A drone's water pipe, 40 mm across, crosses at right angles above a 28 mm tube of the landing gear, with 41 mm between their axes. The piece between them fixes both without drilling either, and lets the pipe be lifted out upward. It carries 310 N downward from a hanging hose and the pipe's weight, and must by itself hold the jet's 315 N of recoil along the pipe. It gets wet on every flight, and the yearly number is 100.

Two half-round grooves, crossed and back to back, locate both tubes. They leave 7 mm of solid metal between them, through which the hose load passes in plain compression.

A cap closes each groove, with two M5 screws into the saddle: 40 mm apart at the lower tube, 52 mm at the pipe. Each groove's face stops 0.5 mm short of its tube's axis, so the caps squeeze before they touch. At 3 N m a screw pulls with about 3 kN, and two of them hold the pipe by 2 x 6 kN x 0.15 = 1.8 kN of friction. The recoil also tips the saddle with 315 N x 41 mm = 13 N m; the grip on the lower tube resists with 1.8 kN x 14 mm = 25 N m.

The body is just two crossed bars, both 24 mm wide, milled from 6061-T6.

The part in CadQuery (millimetres):

```python
"""Lance saddle. A cross tube along X under the lance along Y. Origin: on the cross tube's axis."""

import cadquery as cq

LEG_D = 28
CROSS_Z = 286
CAP_W = 24
CAP_EAR = 6
CLAMP_GAP = 1
SADDLE_STEP = 17
SADDLE_TAP = 16
LANCE_Z = 327
LANCE_D = 40

rise, low = LANCE_Z - CROSS_Z, CLAMP_GAP / 2

cap = cq.Workplane("XY", origin=(0, 0, low)).box(
    CAP_W, LEG_D + 4 * CAP_EAR, SADDLE_STEP - low, centered=(True, True, False)
)
cradle = cq.Workplane("XY", origin=(0, 0, SADDLE_STEP)).box(
    LANCE_D + 4 * CAP_EAR, CAP_W, rise - low - SADDLE_STEP, centered=(True, True, False)
)

cross_tube = cq.Workplane("YZ").circle(LEG_D / 2).extrude(CAP_W, both=True)
lance = cq.Workplane("XZ", origin=(0, 0, rise)).circle(LANCE_D / 2).extrude(CAP_W, both=True)

cap_holes = (
    cq.Workplane("XY")
    .pushPoints([(0, s * (LEG_D / 2 + CAP_EAR)) for s in (1, -1)])
    .circle(5 / 2)
    .extrude(SADDLE_STEP)
)
lance_holes = (
    cq.Workplane("XY", origin=(0, 0, rise - low))
    .pushPoints([(s * (LANCE_D / 2 + CAP_EAR), 0) for s in (1, -1)])
    .circle(5 / 2)
    .extrude(-SADDLE_TAP)
)

result = (
    cap.union(cradle)
    .cut(cross_tube)
    .cut(lance)
    .cut(cap_holes)
    .cut(lance_holes)
)
```
